Design the screw that tightens a hanging lock on a router fixture. There are four locks in each, 12,000 screws a year.

Measure from the seat under the screw's head, backwards. The hole is 6.6 mm wide; on some locks the head lies in a counterbore 13 mm wide and 7 mm deep. A zinc-plated steel peg with an M6 thread right through it lies from 9 to 21 mm when the lock is tight. It cannot turn, and a spring pushes it backwards. Space ends at 24 mm.

The user turns the screw with a 4 mm hex key, up to 4 N·m. Slackening must let the peg go back 1.5 mm and no further, and the screw must never come out of the peg in use. The peg goes on from behind before the screw, and the bench may do one more operation once they are together. Dusty air, some damp hands.

An ordinary screw would wind out of the peg, so this one is closed at its end after assembly. The M6 shank is 21 mm long and ends flush with the tight peg's back. A 4.6 mm stem follows, slim enough to pass through the thread. Once through, its end is riveted to a button 8 mm wide and 1.2 mm thick, leaving 1.5 mm free. At 1 mm pitch the peg meets the button after one and a half turns. The total of 23.7 mm stays inside the 24 mm.

The thread covers the last 14 mm of the shank, so it reaches past the peg's front. At 4 N·m the pull is about 3.3 kN, or 3,300 / 20.1 = 164 MPa in the thread.

The head is 12 mm wide and 4 mm high, with a 4 mm socket 3 mm deep. Stainless 304 resists damp hands and is soft enough to rivet cold. The blank is cold headed and its thread rolled.

The part in CadQuery (millimetres):

```python
"""Lock screw, drawn riveted. Z = 0 is the seat under its head, and backwards is -Z.

Its stem is riveted over behind the peg; the blank has the same metal at the stem's diameter.
"""

import math

import cadquery as cq

BREAK = 0.5  # chamfer on the head's top edge
KEY, SOCKET_DEPTH = 4, 3  # the hex socket's width across flats, and its depth
M6 = 6
PEG_HEAD_T = 3
GRIP = 4
LOCK_HEAD, LOCK_HEAD_T, LOCK_SEAT = 12, 4, 14  # the screw's head bears this far in front of the fixture's body, on which the lock hangs
LOCK_TRAVEL = 1.5
LOCK_STEM, LOCK_STOP, LOCK_STOP_T = 4.6, 8, 1.2
LOCK_L = LOCK_SEAT + GRIP + PEG_HEAD_T

screw = cq.Workplane("XY").circle(LOCK_HEAD / 2).extrude(LOCK_HEAD_T).faces(">Z").edges().chamfer(BREAK)
for d, length in (M6, LOCK_L), (LOCK_STEM, LOCK_TRAVEL), (LOCK_STOP, LOCK_STOP_T):
    screw = screw.faces("<Z").workplane().circle(d / 2).extrude(length)

result = (
    screw.faces(">Z")
    .workplane()
    .polygon(6, KEY / math.cos(math.pi / 6))
    .cutBlind(-SOCKET_DEPTH)
)
```
